We need the upper front leg of a folding highchair: 60,000 a year. The seat slides along it and locks to it.

Heights are from its lower end.
- Below: a flat oval spigot, 32 × 22 mm, enters the leg. Its 6 mm snap button comes out rearward at 24 mm.
- Top: a closed socket for a 35 × 25 mm flat oval, the 35 mm across the chair, covers 468 to 527 mm. A 4 mm rivet crosses it sideways at 484 mm.
- Seat: a 6 mm pin enters from behind at seven levels, 32 mm apart, the lowest resting at about 195 mm.
- Two stops are fixed behind the leg with 4.8 mm blind rivets, at 68 and 438.5 mm.

Loads: 22 N m of front-to-back bending, and 141 N along the leg on one pin. A child can reach the leg, so no hole may admit a finger (7 mm). Expect spills and daily sliding.

The socket and spigot settle the section: flat oval tube, 35 × 25 mm. With a 1.2 mm wall, the bore is 32.6 × 22.6 mm, which leaves the spigot 0.3 mm a side.

S235 steel is enough. At a height hole the section modulus is about 635 mm³, so 22 N m gives 35 MPa. The pin bears on the wall with 141 / (6 × 1.2) = 20 MPa.

The tube is sawn square to 527 mm, drilled in a jig and powder coated. All the holes except the hub rivet's go through the rear flat only, which leaves the front face whole. The seven height holes are 6.8 mm: the 6 mm pin drops in easily after coating, and a finger stays out. The snap hole is 6.5 mm and the stop holes are 5 mm. The hub rivet's 4.2 mm hole runs through both rounded sides, near the neutral axis of the bending.

The model, in FreeCAD:

```python
"""Front leg."""

import FreeCAD as App
import Part
from FreeCAD import Vector

TUBE_DEEP, TUBE_WIDE, TUBE_WALL = 25, 35, 1.2
SEAM_Z, LEG_TOP_Z = 338, 865
SNAP_UP = 24
SNAP_HOLE = 6.5
BLIND_HOLE = 5
RIVET_HOLE = 4.2
HUB_Z = 845
HUB_RIVET = -23
SLIDER_Z, LEVELS, LEVEL_PITCH, LEVEL_HOLE = 533, 7, 32, 6.8  # under 7, so that no finger enters
LIFT = (LEVELS - 1) * LEVEL_PITCH
LIFT_RANGE = (-6, LIFT + 2)  # the stops lie past the end holes, so that the pins carry the seat
STOP_SIZE = (16, 22, 4)
SLIDER_LOW = -113
SLIDER_TOP = 42
PIN_D = 6
FRONT_LEG_HOLES = [(SNAP_UP, SNAP_HOLE),
                   *[(SLIDER_Z - SEAM_Z + (LEVEL_HOLE - PIN_D) / 2 + k * LEVEL_PITCH, LEVEL_HOLE) for k in range(LEVELS)]]
STOP_HEIGHTS = (SLIDER_Z + SLIDER_LOW + LIFT_RANGE[0] - STOP_SIZE[0] / 2, SLIDER_Z + SLIDER_TOP + LIFT_RANGE[1] - 0.5 + STOP_SIZE[0] / 2)
FRONT_LEG_HOLES += [(z - SEAM_Z, BLIND_HOLE) for z in STOP_HEIGHTS]


def slot_bar(wide, deep, height):
    r = deep / 2
    s = (wide - deep) / 2
    wire = Part.Wire([
        Part.LineSegment(Vector(r, -s, 0), Vector(r, s, 0)).toShape(),
        Part.Arc(Vector(r, s, 0), Vector(0, s + r, 0), Vector(-r, s, 0)).toShape(),
        Part.LineSegment(Vector(-r, s, 0), Vector(-r, -s, 0)).toShape(),
        Part.Arc(Vector(-r, -s, 0), Vector(0, -s - r, 0), Vector(r, -s, 0)).toShape(),
    ])
    return Part.Face(wire).extrude(Vector(0, 0, height))


tube = slot_bar(TUBE_WIDE, TUBE_DEEP, LEG_TOP_Z - SEAM_Z).cut(
    slot_bar(TUBE_WIDE - 2 * TUBE_WALL, TUBE_DEEP - 2 * TUBE_WALL, LEG_TOP_Z - SEAM_Z)
)

# holes in the -X wall only
for z, d in FRONT_LEG_HOLES:
    tube = tube.cut(Part.makeCylinder(d / 2, TUBE_DEEP, Vector(0, 0, z), Vector(-1, 0, 0)))

# hub rivet, through both rounded sides
rivet = Part.makeCylinder(
    RIVET_HOLE / 2,
    2 * TUBE_WIDE,
    Vector(0, -TUBE_WIDE, HUB_Z + HUB_RIVET - SEAM_Z),
    Vector(0, 1, 0),
)

result = tube.cut(rivet)
Part.show(result)
```
